If a baggage cart's battery is dead, staff free it from the row with this button, which sits in the deck of the cart ahead and works a latch far below. Heights are from the latch's top. The deck's upper face is 80.3 mm up, slopes 4.5° and is 3.5 mm thick, with a rounded opening of 27.6 x 17.6 mm. A plastic roof at 64.3 mm, with a 7.5 mm hole on the same axis, lies between. The latch lets go after about 5 mm and bottoms at 6.5 mm; a thumb gives 10 N. Luggage slides over the deck and people may stand on it, so nothing may stick up or be forced through. It gets rained on and lies beside 24 V contacts, so any plastic must be V-0. Make 3,000 a year.

Luggage decides the top: a cap of 26 x 16 mm, cut to the deck's slope so that it lies flush, with about 1 mm of room all round. A stem runs from it through the roof to the latch, about 80 mm below. It narrows from 6.4 x 3.6 mm and ends in a rounded tip that can roll on the latch as it swings.

A person's foot must not reach the latch. The cap's rim therefore has to land on the roof after the latch has let go but before it bottoms. It stands 5.7 mm above the roof, and so lands 0.7 mm after the latch lets go and 0.8 mm before it bottoms. At 6.4 mm it would be only 0.1 mm short of the latch's 6.5 mm; the 70 mm from rim to tip scatters by more than that in moulded nylon, so a foot could still bear on the latch. Two ears, 35 mm across in all, lie 1 mm under the deck and keep the button from coming out.

PA6-GF30 V0 keeps the long, thin stem stiff and meets the fire grade. The cap is hollow with 2.2 mm walls so that it doesn't sink, save for a slight dip over the stem's 3.6 mm thick root, and the stem's taper lets it leave the mould. Cap, ears and stem are one moulding, shut in by the deck without a fastener.

The part in FreeCAD (millimetres):

```python
"""Release button, placed as in the cart: z = 0 is the floor, and the latch's top, from which the brief counts, is at z = 95.5."""

import math
import FreeCAD as App
import Part
from FreeCAD import Vector

NOSE_Y = 700
SLOPE = 4.5
DECK_Y = 174
DECK_Z = 189
DECK_T = 3.5
ROOF_Z = 160
LATCH_ROOF = 95.5
BUTTON_Y = 386.5
BUTTON = (26, 16)
BUTTON_TRAVEL = 5.7  # the rim lands on the roof between the latch's release at 5 and its stop at 6.5
BUTTON_PLAY = 1


def tan(degrees):
    return math.tan(math.radians(degrees))


def outline(width, length, z, r=0):
    """A closed rectangular wire around the button's axis, its corners rounded by r."""
    x, y = width / 2 - r, length / 2 - r
    corners = [Vector(-x, BUTTON_Y - y, z), Vector(x, BUTTON_Y - y, z), Vector(x, BUTTON_Y + y, z), Vector(-x, BUTTON_Y + y, z)]
    if not r:
        return Part.makePolygon(corners + corners[:1])
    arcs = [Part.makeCircle(r, c, Vector(0, 0, 1), a, a + 90) for c, a in zip(corners, (180, 270, 0, 90))]
    edges = []
    for arc, following in zip(arcs, arcs[1:] + arcs[:1]):
        edges += [arc, Part.makeLine(arc.Vertexes[-1].Point, following.Vertexes[0].Point)]
    return Part.Wire(edges)


def block(width, length, z0, z1, draft, r=0):
    """The outline drawn from z0 to z1, narrowing by the draft."""
    by = abs(z1 - z0) * tan(draft)
    far = outline(width - 2 * by, length - 2 * by, z1, r - by if r else 0)
    return Part.makeLoft([outline(width, length, z0, r), far], True, True)


def deck_level(y):
    """Height of the face that the deck lies on."""
    return DECK_Z - (y - DECK_Y) * tan(SLOPE)


DECK = App.Placement(Vector(0, DECK_Y, DECK_Z), App.Rotation(Vector(1, 0, 0), -SLOPE))
DECK_L = (NOSE_Y - 4 - DECK_Y) / math.cos(math.radians(SLOPE))

BUTTON_FOOT, BUTTON_WALL = ROOF_Z - 0.2 + BUTTON_TRAVEL, 2.2


def button_cap(wall):
    cap = block(BUTTON[0] - 2 * wall, BUTTON[1] - 2 * wall, BUTTON_FOOT, DECK_Z, 1, 6 - wall)
    deck = Part.makeBox(100, DECK_L, 20 + DECK_T - wall, Vector(-50, 0, -20))
    return cap.common(deck.transformed(DECK.toMatrix()))


# Stands on the latch. A thumb on it (10 N) frees the cart behind with no power in either; its stem runs down through the hole in the roof
tip, root, ear = LATCH_ROOF, deck_level(BUTTON_Y) + 2, deck_level(BUTTON_Y + 1.2) - BUTTON_PLAY

button = button_cap(0).fuse(block(BUTTON[0] + 9, 2.4, BUTTON_FOOT, ear, 1)).removeSplitter()  # its ears keep it under the deck
button = button.cut(button_cap(BUTTON_WALL))

side = Part.makePolygon([
    Vector(-5, BUTTON_Y - 3.2, root),
    Vector(-5, BUTTON_Y - 2.45, tip),
    Vector(-5, BUTTON_Y + 2.45, tip),
    Vector(-5, BUTTON_Y + 3.2, root),
    Vector(-5, BUTTON_Y - 3.2, root),
])
stem = Part.Face(side).extrude(Vector(10, 0, 0))
tip_edges = [e for e in stem.Edges if abs(e.CenterOfMass.z - tip) < 1e-4 and abs(e.Length - 10) < 1e-4]
stem = stem.makeFillet(2.4, tip_edges)
stem = block(3.6, 10, root, tip - 1, 0.52).common(stem)

result = button.fuse(stem).removeSplitter()
Part.show(result)
```
